- Keeps a 9 V battery and its wires away from the open gears above it in a walking toy, and brings the battery out when it needs changing.
- Datum: top of the shelf under the battery; x forward from the battery's centre, y left from the robot's middle.
- Battery with clip: 26.5 mm fore and aft, 51.7 mm across, 17.5 mm high.
- Side walls 70.4 mm apart. Rails on them, reaching in to y ±31, have their undersides 19.4 mm above the shelf. A 6 mm peg on each wall, at x 14.75, reaches in to y ±27 with its underside at 19.3 mm.
- Shelf kerbs and bosses stand up to 1.9 mm high outside y ±26.1. Another kerb, 1.8 mm high, crosses the shelf's front from x 15.15. The shelf's rear edge is at x −17.75, but at y 18 a tongue 8.4 mm wide runs on to x −25.45.
- Way out: 45 mm straight to the rear.
- Two 1.3 mm leads rise through the shelf near the right rear corner. They need room for a loop with 75 mm of slack.
- The shelf has a 2.7 mm hole at x −21.25, y 18, for an M2.5 screw from below.
- 20,000 a year.

I make it a drawer without a bottom. The shelf closes it below, but for a strip at the rear right, and pulling the cover brings the battery along. The box is 19.1 mm high and 66.4 mm wide, so its ends run just under the rails and it cannot lift. Both ends are cut away at the foot to pass over kerbs and bosses.

Two ribs hang from the ceiling at the battery's foot and behind its clip, and keep it from sliding sideways. At the clip's end, on the right, the box bulges 6.7 mm to the rear, and the lead's loop turns in that bay. The last 2.7 mm of the bay's inside lie behind the shelf's edge and are open below, on the side away from the gears.

A T-shaped grip, 15 mm high, gives fingers a hold at the back. Beside it stands a post with a hexagon that holds the nut, so one screwdriver frees the drawer.

Polycarbonate at 1.3 mm is stiff enough for a cover and takes being dropped. Everything opens up or down, so the mould needs no side cores.

The part in CadQuery (millimetres):

```python
"""Block cover. A drawer, open below, that shuts the 9 V block and its leads off from the gears. Its screw out, it is drawn back by its grip and brings the block along.

The carrier is the shelf under the block. Its top is at z = -32.3 here, and the block's centre at x = -3.25; y is the brief's.
"""

import math
import cadquery as cq

DRAFT, FINE_DRAFT = 1, 0.6
PLAY = 0.2
LIGHT_GRIP = 0.03
LEAD_IN = 0.3
PLATE_LEVEL = 36
WEB = 1.6
PLATE_IN = PLATE_LEVEL - WEB / 2
FOOT_NUT = (2.5, 5, 2, 0.75)
FOOT_HOLE = 2.7
FOOT_NUT_BOSS_D = 8.4
PLATE_PEG_AT = (11.5, -10)
PLATE_PEG_D = 6
BASE_BOSS_D = 5.6
BASE_BOSS_L = 9.1
BLOCK_W = 26.5
BLOCK_T = 17.5
BLOCK_CLIPPED = 51.7
BLOCK_X = -3.25
RAIL_Z = PLATE_PEG_AT[1] - PLATE_PEG_D / 2
COVER_T, COVER_W, COVER_PLAY, COVER_RIB_H, COVER_BAY = 1.3, 66.4, 0.5, 10, (6.7, 13.5)
COVER_TOP, COVER_L = RAIL_Z - PLAY, BLOCK_W + 2 * (COVER_PLAY + COVER_T)
COVER_REAR, COVER_FRONT = BLOCK_X - COVER_L / 2, BLOCK_X + COVER_L / 2
COVER_SCREW_AT, COVER_NUT_SEAT, GRIP_L, GRIP_H = (-24.5, 18), 4, 15, 15
CARRIER_T = 1.8
CARRIER_TOP = COVER_TOP - COVER_T - BLOCK_T - 0.3
KERB_Y, KERB_H = PLATE_IN - BASE_BOSS_L, (BASE_BOSS_D - CARRIER_T) / 2
SIDES = RIGHT, LEFT = -1, 1


def level(z, at=(0, 0)):
    return cq.Workplane("XY", origin=(at[0], at[1], z))


def hexagon(flats, z, at=(0, 0)):
    return level(z, at).polygon(6, flats / math.cos(math.radians(30)))


def tablet(w, h, r):
    return cq.Sketch().rect(w, h).vertices().fillet(r)


def cover_box(less):
    """The cover's outside, less so much all round: the block's room, and a bay in which its leads turn."""
    bay_l, bay_w = COVER_BAY
    height = COVER_TOP - less - CARRIER_TOP
    room = (
        level(CARRIER_TOP, (BLOCK_X, 0))
        .placeSketch(tablet(COVER_L - 2 * less, COVER_W - 2 * less, 2 - less))
        .extrude(height, taper=FINE_DRAFT)
    )
    bay = (
        level(CARRIER_TOP, (BLOCK_X - bay_l, (bay_w - COVER_W) / 2))
        .placeSketch(tablet(COVER_L - 2 * less, bay_w - 2 * less, 2 - less))
        .extrude(height, taper=FINE_DRAFT)
    )
    return room.union(bay)


def cover_step(side):
    """The cover's ends pass over the carrier's kerbs and bosses, and over the leads as it is drawn out."""
    return (
        level(CARRIER_TOP, (BLOCK_X, side * (KERB_Y - PLAY + COVER_L / 2)))
        .rect(3 * COVER_L, COVER_L)
        .extrude(KERB_H + PLAY, taper=3 * DRAFT)
    )


ceiling, end_y, seat = COVER_TOP - COVER_T, BLOCK_CLIPPED / 2 + PLAY + COVER_T / 2, CARRIER_TOP + COVER_NUT_SEAT
screw_x, screw_y = COVER_SCREW_AT

screw_foot = (
    level(CARRIER_TOP, ((screw_x + COVER_REAR) / 2, screw_y))
    .slot2D(COVER_REAR - screw_x + FOOT_NUT_BOSS_D + 1, FOOT_NUT_BOSS_D + 1)
    .extrude(WEB, taper=DRAFT)
)
nut_boss = (
    level(CARRIER_TOP, COVER_SCREW_AT)
    .circle(FOOT_NUT_BOSS_D / 2)
    .extrude(COVER_NUT_SEAT + FOOT_NUT[2], taper=DRAFT)
)
boss_web = (
    level(CARRIER_TOP, ((COVER_REAR + screw_x) / 2 + 0.5, screw_y))
    .rect(COVER_REAR - screw_x, WEB)
    .extrude(COVER_NUT_SEAT, taper=DRAFT)
)
grip = (
    level(CARRIER_TOP, (COVER_REAR + 0.5 - GRIP_L / 2, 0))
    .rect(GRIP_L + 1, WEB)
    .extrude(GRIP_H, taper=FINE_DRAFT)
)
grip_end = (
    level(CARRIER_TOP, (COVER_REAR - GRIP_L, 0))
    .slot2D(4 + WEB, WEB, 90)
    .extrude(GRIP_H, taper=FINE_DRAFT)
)

cover = (
    cover_box(0)
    .union(screw_foot)
    .union(nut_boss)
    .union(boss_web)
    .union(grip)
    .union(grip_end)
    .cut(cover_box(COVER_T))
)
for side in SIDES:
    cover = cover.cut(cover_step(side))

# ribs at the block's foot and behind its clip
for side, length in (LEFT, COVER_L - COVER_T), (RIGHT, COVER_L - 6):
    rib = (
        level(ceiling, (COVER_FRONT - (COVER_T + length) / 2, side * end_y))
        .rect(length, COVER_T)
        .extrude(-COVER_RIB_H, taper=FINE_DRAFT)
    )
    cover = cover.union(rib)

# the socket keeps the nut from turning; it opens with a lead-in
flats = FOOT_NUT[1] - LIGHT_GRIP
socket = hexagon(flats, seat, COVER_SCREW_AT).extrude(FOOT_NUT[2])
lead_in = hexagon(flats + 2 * LEAD_IN, seat + FOOT_NUT[2], COVER_SCREW_AT).extrude(-2 * LEAD_IN, taper=45)
screw_hole = level(CARRIER_TOP, COVER_SCREW_AT).circle(FOOT_HOLE / 2).extrude(COVER_NUT_SEAT)

result = cover.cut(socket).cut(lead_in).cut(screw_hole)
```
